- Outer half of the hinge by which a spraying drone's arm folds 120° sideways; 1,200 a year.
- Datum: arm axis at the butting face; x outboard, y left, z up.
- Inboard fork: flat butting ring, 33 mm outside, 24 mm bore; slot 12.4 mm high, floor at x = -6.8, ending in an edge at y = -21.3. The cheeks above and below the slot are rounded about the pin, 10 mm across, and reach z = ±11.
- Upright 5 mm pin at x 0, y -19.5, in a bronze bush 7.02 mm across with a 9.5 × 1 mm flange on top. A 1 mm fibre washer lies below. The stack needs 0.4 mm of play.
- A hook 8 mm thick pulls inboard on an upright catch pin at x 7, y 22: 6 mm journal above, 3 mm stem below.
- Arm tube: end 29.92 mm across, with a 2.6 mm hole underneath, 6 mm from its end, for a locking dog.
- A cable guide, 23.8 mm body and 29.6 mm × 1.5 mm flange, sits ahead of the tube; a 12 mm cable bundle passes through.
- Load: 39 N m of lift bending when open, about 1.4 kN each at pin and hook.
- Spray drift.

Lift tries to open the joint at the bottom, so the tongue needs a ring to butt on, with the pin on one side and the hook on the other. It is milled from 6061-T6: a 33 mm sleeve 51 mm long, with a knuckle and an ear blended into it. Against the spray it is anodised, and the bush is pressed in wet with sealant, since wet aluminium corrodes where it touches bronze.

The knuckle is faced to 10 mm around the eye. With the bush flange and washer it makes 12 mm, which leaves the 0.4 mm of play in the slot. The eye is 7 mm in a 10 mm knuckle. Its wall is only 1.5 mm, so 1.4 kN gives 47 MPa on average before the bush's press is added. This is the tightest section.

The knuckle's flat flank meets the edge of the fork's floor at 120° and stops the fold.

The ear is slotted 8.4 mm for the hook and bored for the catch pin on both sides. The tube goes 37 mm into a slit socket, closed by one M4 screw in a lug underneath. A dog-point screw enters the tube's hole and stops it turning.

The part in FreeCAD (millimetres):

```python
"""Hinge tongue."""

import FreeCAD as App
import Part
from FreeCAD import Vector
from math import acos, atan2, cos, radians, sin, tan

CLEAR = {3: 3.4, 4: 4.5, 5: 5.5}
CLOSE = {3: 3.1, 4: 4.1}  # where the screw or pin locates
LEAD_IN = 0.5
TUBE_D = 30
SLEEVE_D, SLEEVE_BORE, SLEEVE_FILLET = 33, 24, 6.5
TONGUE_L = 51
TONGUE_SOCKET = 37
PIN_Y = -19.5
KNUCKLE_R = 5
KNUCKLE_RELIEF = 5.75
FORK_GAP = 12.4
TONGUE_H = 12
BLOCK_L, TONGUE_SLOPE, TONGUE_FLANK = 14, 45, 7.5  # the knuckle's web runs back into the sleeve
BUSH_D = 7
BUSH_FLANGE = (9.5, 1)
DRAG_WASHER = (10, 7.2, 1)
KNUCKLE_PLAY = 0.4
KNUCKLE_ZS = (DRAG_WASHER[2] - FORK_GAP / 2, FORK_GAP / 2 - KNUCKLE_PLAY - BUSH_FLANGE[1])
GUIDE_FLANGE = 1.5
KEY_L = 5
KEY_DOG = (2.5, 1.2)
KEY_INSET = 6
KEEL_W = 6
KEEL_Z = KEY_DOG[1] - KEY_L - TUBE_D / 2
LUG_L, LUG_W, LUG_Z, LUG_ROUND, LUG_SCREW_Z, LUG_SPOT = 14, 10, -23, 10, -19, 7.5
SLIT_W, SLIT_Y, SLIT_SAW, SLIT_RUN, SLIT_CENTRE = 1.5, 1, 50, 8, -36  # off the middle, to leave more thread in the far jaw
EAR_H, EAR_TOP, EAR_ROUND, EAR_GAP, EAR_FLOOR = 20, 29, 8, 8.4, 17  # the side lug, in which the latch lies
EAR_ROUND = 10 if EAR_ROUND is None else EAR_ROUND
CATCH_AT = (7, 22)
CATCH_SEAT = 6
CATCH_STEM = 3


def outline(points):
    """A closed face through the points."""
    return Part.Face(Part.makePolygon(points + points[:1]))


def drill(piece, start, direction, diameter, depth):
    """A flat-bottomed hole in the piece that is being built."""
    return piece.cut(Part.makeCylinder(diameter / 2, depth, start, direction))


def lead_in(piece, mouth, direction, diameter, size=LEAD_IN):
    return piece.cut(Part.makeCone(diameter / 2 + size, diameter / 2 - size / 2, 1.5 * size, mouth, direction))


UP, DOWN = Vector(0, 0, 1), Vector(0, 0, -1)
OUT, BACK = Vector(1, 0, 0), Vector(-1, 0, 0)


def round_section(diameter):
    return Part.Face(Part.Wire(Part.Circle(Vector(0, 0, 0), OUT, diameter / 2).toShape()))


def keel_section():
    """The sleeve, drawn down along two tangents to the flat that takes the key screw."""
    radius = SLEEVE_D / 2
    corner = Vector(0, KEEL_W / 2, KEEL_Z)
    angle = atan2(corner.z, corner.y) + acos(radius / corner.Length)
    foot = Vector(0, radius * cos(angle), radius * sin(angle))
    far_corner, far_foot = Vector(0, -corner.y, corner.z), Vector(0, -foot.y, foot.z)
    arc = Part.Arc(foot, Vector(0, 0, radius), far_foot).toShape()
    keel = Part.makePolygon([far_foot, far_corner, corner, foot])
    return Part.Face(Part.Wire([arc] + keel.Edges))


def blended(core, length, *blocks):
    """A length of the arm, with blocks (y from, y to, z from, z to) blended on."""
    run = OUT * length
    arm = core.extrude(run)
    for y0, y1, z0, z1 in blocks:
        arm = arm.fuse(Part.makeBox(length, y1 - y0, z1 - z0, Vector(0, y0, z0)))
    arm = arm.removeSplitter()
    roots = []
    for edge in arm.Edges:
        point = edge.CenterOfMass - run * 0.5
        on_core = core.distToShape(Part.Vertex(point))[0] < 1e-4
        if on_core and all((point - old.Point).Length > 1e-4 for old in core.Vertexes):
            roots.append(edge)
    return arm.makeFillet(SLEEVE_FILLET, roots)


# Where the head of the sleeve's pinch screw bears
pinch_screw = Vector(TONGUE_L - LUG_L / 2, LUG_W / 2, LUG_SCREW_Z)
key_screw = Vector(TONGUE_L - TONGUE_SOCKET + KEY_INSET, 0, KEEL_Z)

# The knuckle on its web, and two ears for a pin of the latch
tongue = blended(
    round_section(SLEEVE_D),
    BLOCK_L,
    (PIN_Y - KNUCKLE_R, 0, -TONGUE_H / 2, TONGUE_H / 2),
    (0, EAR_TOP, -EAR_H / 2, EAR_H / 2),
)
ear_edges = [
    e for e in tongue.Edges
    if abs(e.CenterOfMass.x - BLOCK_L) < 1e-3 and abs(e.CenterOfMass.y - EAR_TOP) < 1e-3
]
tongue = tongue.makeFillet(EAR_ROUND, ear_edges)

# The slope of the web begins after a flat
beyond = PIN_Y - 2 * KNUCKLE_R
start = Vector(TONGUE_FLANK, PIN_Y - KNUCKLE_R, 0)
end = Vector(BLOCK_L, start.y + (BLOCK_L - TONGUE_FLANK) * tan(radians(TONGUE_SLOPE)), 0)
flank = outline([Vector(0, beyond, 0), Vector(0, start.y, 0), start, end, Vector(end.x, beyond, 0)])
flank.translate(DOWN * SLEEVE_D)
tongue = tongue.cut(flank.extrude(UP * (2 * SLEEVE_D)))
tongue = tongue.fuse(Part.makeCylinder(KNUCKLE_R, TONGUE_H, Vector(0, PIN_Y, -TONGUE_H / 2))).removeSplitter()

# The slit and keyed sleeve
sleeve = keel_section().extrude(OUT * (TONGUE_SOCKET - LUG_L))
sleeve.translate(OUT * (TONGUE_L - TONGUE_SOCKET))
lug = blended(keel_section(), LUG_L, (-LUG_W / 2, LUG_W / 2, LUG_Z - 1, 0))  # the rounding brings it up to LUG_Z
lug.translate(OUT * (TONGUE_L - LUG_L))
tongue = tongue.fuse(sleeve).fuse(lug).removeSplitter()

below = Part.makeBox(
    LUG_L, 2 * SLEEVE_D, SLEEVE_D,
    Vector(pinch_screw.x - LUG_L / 2, -SLEEVE_D, LUG_SCREW_Z - SLEEVE_D),
)
rounding = Part.makeCylinder(
    LUG_ROUND, 2 * SLEEVE_D, Vector(pinch_screw.x, -SLEEVE_D, LUG_Z + LUG_ROUND), Vector(0, 1, 0)
)
tongue = tongue.cut(below.cut(rounding))

tongue = drill(tongue, OUT * TONGUE_L, BACK, TUBE_D, TONGUE_SOCKET + GUIDE_FLANGE)
tongue = lead_in(tongue, OUT * TONGUE_L, BACK, TUBE_D)
tongue = drill(tongue, Vector(0, 0, 0), OUT, SLEEVE_BORE, TONGUE_L)
tongue = lead_in(tongue, Vector(0, 0, 0), OUT, SLEEVE_BORE)
tongue = tongue.cut(Part.makeBox(2 * TONGUE_L, EAR_TOP, EAR_GAP, Vector(-TONGUE_L, EAR_FLOOR, -EAR_GAP / 2)))

saw_at = Vector(TONGUE_L - SLIT_RUN, SLIT_Y - SLIT_W / 2, SLIT_CENTRE)
tongue = drill(tongue, saw_at, Vector(0, 1, 0), SLIT_SAW, SLIT_W)
tongue = drill(tongue, pinch_screw, Vector(0, 1, 0), LUG_SPOT, SLEEVE_D)
tongue = drill(tongue, pinch_screw, Vector(0, -1, 0), CLEAR[4], LUG_W / 2 - SLIT_Y)
tongue = drill(tongue, pinch_screw, Vector(0, -1, 0), 4, SLEEVE_D)
tongue = drill(tongue, key_screw, UP, 4, SLEEVE_D / 2)

tongue = drill(tongue, Vector(*CATCH_AT, -EAR_H), UP, CLOSE[CATCH_STEM], 2 * EAR_H)
tongue = drill(tongue, Vector(*CATCH_AT, 0), UP, CATCH_SEAT, EAR_H)
for z, way in zip(KNUCKLE_ZS, (DOWN, UP)):
    tongue = drill(tongue, Vector(0, PIN_Y, z), way, 2 * KNUCKLE_RELIEF, SLEEVE_D)
tongue = drill(tongue, Vector(0, PIN_Y, -SLEEVE_D), UP, BUSH_D, 2 * SLEEVE_D)

result = tongue.removeSplitter()
Part.show(result)
```
